Every stylus rod of a measuring instrument ends in this stem, and any rod must fit any holder. All distances are from the holder's end face.

- Into the holder: a socket of 5 mm diameter, 13 mm long and open at its far end. An M3 set screw comes in from the side, 6 mm behind the face.
- Away from it: a carbon fibre tube, 8 mm outside and 6 mm inside, begins 6 mm before the face. A collar with an 8.1 mm bore fills these 6 mm.
- The screw must do three things: hold the rod, turn the stylus upright and leave no gap at the face.
- The stylus presses with 50 mN at most, up to 236 mm away; hands put on more when rods are changed.
- Changed often, by users, so wear and rust matter.
- 1,080 a year.

Users change this stem often, so it is stainless 304, turned from bar, with the flat milled afterwards.

The shank is 4.98 mm and 12 mm long: 0.02 mm of play in the socket, and it ends 1 mm inside it. The shoulder is 8 mm across and 6 mm long, in line with the tube and inside the collar. A spigot of 5.9 x 8 mm goes into the tube, with 0.05 mm a side for adhesive.

One flat serves the screw's first two jobs; of the third it does only half. It lies 6 mm behind the face, is 4 mm long and 0.5 mm deep, and runs parallel to the axis. As the screw presses on it, the stem turns until the flat is square to the screw, which sets the stylus upright. The rim of the screw's end, 2 mm across, presses about 1 mm beside the axis however little the stem is out, while friction at the wall resists with only 0.2 x 2.5 = 0.5 mm.

The screw can't close a gap at the face by itself. Whoever changes a rod must push it home and hold it there while tightening the screw; friction then keeps it there.

A flat that slants by 8° along the stem would push it inward with 0.14 of the screw's force, but friction at the socket's wall alone takes about 0.2 of that force. And the slant would spoil the turning, because the screw's end would touch the flat at only one point of its rim. With the stem 3° out, the screw would turn it with a lever of 0.46 mm, less than the 0.5 mm of friction, so the stylus could stay 3° out.

A 0.3 mm chamfer leads the shank in.

A turning tool leaves a radius in the corner between shank and shoulder. A radius of 0.2 mm would hold the shoulder up to 0.2 mm off a sharp-edged socket. So a groove runs round the shank, right beside the shoulder, 0.5 mm wide and 0.3 mm deep, and the radius lies below the shank's surface. The neck of 4.38 mm that it leaves could take 7 N at 236 mm before 304 yields, at about 200 MPa. That is 140 times the stylus's force, and against hands the seated shoulder backs it up.

CAD program (build123d, mm):

```python
"""Rod stem. Origin where the tube begins; the holder's end face lies at z = 6, and the shank points to +z."""

from functools import cache
from build123d import *

CUT = Mode.SUBTRACT
COLLAR_L = 6
ROD_D = 8
ROD_BORE = 6
SPIGOT_L = 8
SHANK_D = 5
SHANK_L = 12
SHANK_PLAY = 0.02
GROOVE_W, GROOVE_DEPTH = 0.5, 0.3  # beside the shoulder: takes the tool's radius, so that the shoulder seats on the holder's face
NOTCH_W, NOTCH_DEPTH = 4, 0.5  # on this flat, parallel to the axis, the screw sets the stylus upright
NOTCH = Pos(NOTCH_DEPTH - SHANK_D / 2, 0, COLLAR_L + SHANK_L / 2)


def outline(points):
    """A sketch through corners (u, v) or (u, v, radius)."""
    with BuildSketch() as sketch:
        Polygon(*[point[:2] for point in points], align=None)
        for u, v, radius in [point for point in points if len(point) == 3]:
            fillet(sketch.vertices().sort_by_distance((u, v, 0))[0], radius)
    return sketch.sketch


def turned(profile, place=Location(), mode=Mode.ADD, angles=(0, 360)):
    """Revolves corners (radius, height) about the z axis of a place."""
    revolve(place * Rot(0, 0, angles[0]) * (Plane.XZ * outline(profile)), Axis.Z.located(place), angles[1] - angles[0], mode=mode)


def stepped(start, *steps):
    """The profile of a solid shaft from its steps (diameter, end)."""
    profile, at = [(0, start)], start
    for d, end in steps:
        profile += [(d / 2, at), (d / 2, end)]
        at = end
    return profile + [(0, at)]


@cache
def make_rod_stem():
    with BuildPart() as stem:
        turned(stepped(-SPIGOT_L, (ROD_BORE - 0.1, 0), (ROD_D, COLLAR_L), (SHANK_D - SHANK_PLAY - 2 * GROOVE_DEPTH, COLLAR_L + GROOVE_W),
                       (SHANK_D - SHANK_PLAY, COLLAR_L + SHANK_L)))
        chamfer(stem.edges().sort_by(Axis.Z)[-1], 0.3)
        with Locations(NOTCH):
            Box(1, SHANK_D, NOTCH_W, align=(Align.MAX, Align.CENTER, Align.CENTER), mode=CUT)
    return stem.part


result = make_rod_stem()
```
